Eight plastic blades are held by this hub on the shaft of a sprayer fan that turns at 2,520 rpm and takes 12 N m. With the end face of the shaft bearing's inner ring, 30 mm inside and 40 mm outside, as datum, the blades' axes lie 47 mm out; the shaft is 25 mm with an 8 mm key and ends in an M16 nut on a 45 mm washer, 69 mm out, and the bearing housing's 62 mm bore stands 2 mm proud of the ring. Each blade weighs about 90 g, centred near 155 mm radius, and has a round 22 mm stem from 36 mm radius outward, pierced at 53 mm radius for an M6 bolt parallel to the shaft, which also sets its pitch; the blade itself begins at 76 mm radius. Spray mist surrounds it, and 300 are needed a year.

Each blade pulls outward with 0.09 × 0.155 × 264² = 970 N, and that decides how it is held. A bolt through the hub on both sides of the stem works in double shear: 970 / (2 × 20 mm²) = 24 MPa.

The body is a disc 140 mm across and 44 mm thick, turned from 6061-T6, which is light on an overhung shaft and resists most sprays. Copper fungicides pit it, so it is rinsed after them. Eight sockets of 22.2 mm are drilled radially to 36 mm radius. About 11 mm of metal remains in front of and behind each socket, and 7 mm between neighbours at the bottom. Eight 6.6 mm holes cross them for the bolts. The rim ends 6 mm inside the blades' roots.

Behind the disc a 60 mm boss reaches the bearing. Only a 38 mm nose touches the inner ring, and the rest stays 0.5 mm clear. The boss fills the housing's mouth with 1 mm all round and keeps most spray off the bearing. The 25 mm bore has a broached keyway.

The model, in build123d:

```python
"""Fan hub. z = 0 is the plane of the blades' axes, and z points away from the bearing, whose inner ring ends at z = -47.
The barrel is the bearing's housing; BARREL_X and BLADE_X are places along the sprayer."""

import math
from build123d import *

B6206 = (30, 62, 16)
SHAFT_D = 25
KEY_W = 8
KEYWAY = 3.3
BARREL_X = (674, 850)
BLADES = 8
BLADE_X = 895
FAN_HUB_R = 70
FAN_HUB_HALF = 22
STEM_D = 22
STEM_IN = 36
STEM_BOLT_R = 53
X, Y, Z = Vector(1, 0, 0), Vector(0, 1, 0), Vector(0, 0, 1)


def tan(a):
    return math.tan(math.radians(a))


def at(x, y, z, way=Z, across=None):
    """The place at x, y, z whose own z points along way and whose own x along across."""
    return Location(Plane((x, y, z), x_dir=across or (Y if abs(way.X) > 0.9 else X), z_dir=way))


def chamfered(points):
    """Corners (r, z) or (r, z, chamfer) as plain points."""
    out = []
    for k, p in enumerate(points):
        here = Vector(*p[:2])
        ends = [here + (Vector(*q[:2]) - here).normalized() * p[2] for q in (points[k - 1], points[(k + 1) % len(points)])] if len(p) > 2 else [here]
        out += [(e.X, e.Y) for e in ends]
    return out


def turned(points):
    with BuildPart() as part:
        with BuildSketch(Plane.XZ):
            Polygon(*chamfered(points), align=None)
        revolve(axis=Axis.Z)
    return part.part


def block(x0, x1, y0, y1, z0, z1, r=0):
    box = Solid.make_box(x1 - x0, y1 - y0, z1 - z0, Plane((x0, y0, z0)))
    return box.fillet(r, box.edges()) if r else box


def hub_keyway(d, z0, z1):
    return block(0, d / 2 + KEYWAY, -KEY_W / 2, KEY_W / 2, z0, z1)


BORE_R = SHAFT_D / 2 + 0.01
BARREL_MID, BARREL_HALF = sum(BARREL_X) / 2, (BARREL_X[1] - BARREL_X[0]) / 2
FAN_SHOULDER = BARREL_HALF - 2 - B6206[2]
FAN_RING_END = FAN_SHOULDER + B6206[2]
HUB_NOSE = BARREL_MID + FAN_RING_END - BLADE_X
HUB_BOSS_R = B6206[1] / 2 - 1  # fills the barrel's mouth, and keeps spray off the bearing
FAN_HUB = [(BORE_R, HUB_NOSE, 0.8), (19, HUB_NOSE), (19, HUB_NOSE + 0.5), (HUB_BOSS_R, HUB_NOSE + 0.5, 0.5), (HUB_BOSS_R, -FAN_HUB_HALF), (FAN_HUB_R, -FAN_HUB_HALF, 2), (FAN_HUB_R, FAN_HUB_HALF, 4), (BORE_R, FAN_HUB_HALF, 0.8)]
BLADE_TURNS = [k * 360 / BLADES for k in range(BLADES)]

r = STEM_D / 2 + 0.1
socket = turned([(0, STEM_IN - r * tan(31)), (r, STEM_IN), (r, FAN_HUB_R + 1), (0, FAN_HUB_R + 1)])
with BuildPart() as hub:
    add(turned(FAN_HUB))
    add(hub_keyway(SHAFT_D, HUB_NOSE, FAN_HUB_HALF), mode=Mode.SUBTRACT)
    add([Rot(0, 0, a) * at(0, 0, 0, X) * socket for a in BLADE_TURNS], mode=Mode.SUBTRACT)
    with PolarLocations(STEM_BOLT_R, BLADES):
        Hole(3.3)

result = hub.part
```
